A cover is wanted for the gap behind a stacker's tiller pivot, so that nobody sees or reaches into the drive compartment.

- Datum: the tiller's upright swivel axis, at the top of the steel deck. x points into the compartment.
- The hood in front has a notch 174 mm wide and 119 mm high, with 45 mm corner radii. Its sheet is 2.75 mm thick and leans: beside the notch it stands at about x = 10 at 18 mm above the deck and x = 33 at 68 mm, and at the notch's top at x = 38. Below 18 mm it runs forward almost flat, to x = -34 at 5 mm.
- The tiller swivels 75° each way. Its foot sweeps a radius of 75 mm around mid-height, and a stop tab sweeps 60.5 mm between 2 and 8 mm above the deck. Near the notch's top the arm stays within 50 mm on this side.
- Where x is under 30, the arm needs all the room.
- A steering plate that moves up and down begins at x = 82.
- The deck has two M4 threads at x = 46, 48 mm either side of centre, reached only from above.
- No load but a hand's touch. Indoors, 200 a year.

Between the foot's sweep at 75 mm and the steering plate at 82 mm there are only 7 mm, so the cover has to be a thin shell that follows the swivel circle. Its inside radius is 76.5 mm and its outside 79 mm: 1.5 mm to the foot, 3 mm to the plate.

It is cut off flat at x = 30, which leaves the arm's side open. The wall rises 117 mm, just under the notch's top, and rounds over into a roof that ends at a 50 mm radius for the arm.

A 3 mm flange on the deck starts at 61 mm, just outside the stop tab, and takes the two M4 screws. The roof has a 9 mm hole above each, for the driver.

The shell alone wouldn't close the notch. At x = 30 it reaches 73 mm either side of centre and the notch 87 mm, which would leave 14 mm open on each side: a finger could get in towards the moving steering plate. So the wall has a 2.5 mm wing on each side, at x = 43, 117 mm high and out to 92 mm from centre, with its outer edge turned forward to about 3 mm from the hood's inside, all the way down to the deck's height. The hood's sheet is bent there, through x = 21 at 26 mm and x = 28 at 41 mm, and the edge follows it. Low down this edge runs forward past x = 30, but it stands outside the notch, from 88 mm out, behind the hood's sheet, where the arm can't come. It ends at x = -18, where the hood's inside is only about 6 mm above the deck's height, too low for a finger. It is 4 mm thick, because it hangs free beside the deck. The wings begin 54 mm from centre, so the driver's holes stay open.

A mould would have to open along x, with moving cores for the upright holes and for the pockets between the wall and its wings. At 200 a year, printing in PA12 powder makes the shape without a tool.

The part in build123d (millimetres):

```python
"""Pivot cowl. The swivel axis stands at x = -92, and the deck's top at z = 301."""

import math
from build123d import *

CUT = Mode.SUBTRACT
WAY = {"x": (1, 0, 0), "y": (0, 1, 0), "z": (0, 0, 1), "-x": (-1, 0, 0), "-y": (0, -1, 0), "-z": (0, 0, -1)}
CLEAR = {3: 3.4, 4: 4.5, 5: 5.5, 6: 6.6, 8: 9, 10: 11, 12: 13.5, 16: 17.5}  # ISO 273 clearance holes
SIDES = (-1, 1)


def across(axis, at):
    """The sketch plane square to an axis: (y, z) across x, (x, z) across y, (x, y) across z."""
    return {"x": Plane.YZ.offset(at), "y": Plane.XZ.offset(-at), "z": Plane.XY.offset(at)}[axis]


def frame(u0, u1, v0, v1, r=0):
    return [(u0, v0, r), (u1, v0, r), (u1, v1, r), (u0, v1, r)]


def outline(corners):
    """A face through corners (u, v) or (u, v, radius)."""
    points, turns = [Vector(*c[:2]) for c in corners], []
    for k, p in enumerate(points):
        a, b = (points[k - 1] - p).normalized(), (points[(k + 1) % len(points)] - p).normalized()
        r, half = (*corners[k], 0)[2], math.radians(a.get_angle(b)) / 2
        run = r / math.tan(half)
        turns.append((p + a * run, p + (a + b).normalized() * (r / math.sin(half) - r), p + b * run) if r else (p, p, p))
    edges = []
    for (start, middle, end), following in zip(turns, turns[1:] + turns[:1]):
        if (end - start).length > 1e-6:
            edges.append(Edge.make_three_point_arc(start, middle, end))
        if (following[0] - end).length > 1e-6:
            edges.append(Edge.make_line(end, following[0]))
    return Face(Wire(edges))


def plate(axis, a, b, corners, mode=Mode.ADD):
    """Extrudes an outline along an axis from a to b."""
    extrude(across(axis, min(a, b)) * outline(corners), abs(b - a), dir=WAY[axis], mode=mode)


def block(x0, x1, y0, y1, z0, z1, r=0, mode=Mode.ADD):
    plate("z", z0, z1, frame(x0, x1, y0, y1, r), mode)


def pins(axis, a, b, d, centres=((0, 0),), mode=Mode.ADD):
    """Extrudes circles along an axis from a to b."""
    discs = [across(axis, min(a, b)) * Pos(*c) * Face(Wire.make_circle(d / 2)) for c in centres]
    extrude(discs, abs(b - a), dir=WAY[axis], mode=mode)


def holes(axis, a, b, d, centres=((0, 0),)):
    pins(axis, a, b, d, centres, CUT)


def turned(section, at=Location(), mode=Mode.ADD):
    """Revolves a section of corners (radius, z) about the z axis of a place."""
    revolve(at * (Plane.XZ * outline(section)), Axis.Z.located(at), mode=mode)


TILLER_X = -92
PLATEAU_Z = 301
COWL_SCREWS = [(TILLER_X + 46, s * 48) for s in SIDES]
NOTCH_TOP = 420
# a wing's outer edge (x, z) from the swivel axis and the deck's top, about 3 from the hood's inside
WING_EDGE = [(45.5, 0), (-18, 0), (-18, 2.5), (-2, 7), (13, 12.5), (26, 22), (34, 39), (39, 67), (42, 117), (45.5, 117)]

with BuildPart() as part:
    for s in SIDES:  # wings that close the notch beside the wall
        block(TILLER_X + 43, TILLER_X + 45.5, *sorted((s * 54, s * 92)), PLATEAU_Z, NOTCH_TOP - 2)
        plate("y", s * 88, s * 92, [(TILLER_X + x, PLATEAU_Z + z) for x, z in WING_EDGE])
    turned([(0, PLATEAU_Z), (77.5, PLATEAU_Z), (77.5, NOTCH_TOP - 3.5, 26.5), (0, NOTCH_TOP - 3.5)], Pos(TILLER_X, 0), CUT)  # they end inside the wall
    turned([(76.5, PLATEAU_Z), (79, PLATEAU_Z), (79, NOTCH_TOP - 2, 28), (50, NOTCH_TOP - 2), (50, NOTCH_TOP - 4.5), (76.5, NOTCH_TOP - 4.5, 25.5)], Pos(TILLER_X, 0))
    turned(frame(61, 78, PLATEAU_Z, PLATEAU_Z + 3), Pos(TILLER_X, 0))
    block(-200, TILLER_X + 30, -80, 80, 290, 430, mode=CUT)  # spares the wings' edges
    holes("z", PLATEAU_Z, PLATEAU_Z + 3, CLEAR[4], COWL_SCREWS)
    holes("z", PLATEAU_Z + 60, NOTCH_TOP, 9, COWL_SCREWS)  # for the driver

result = part.part
```
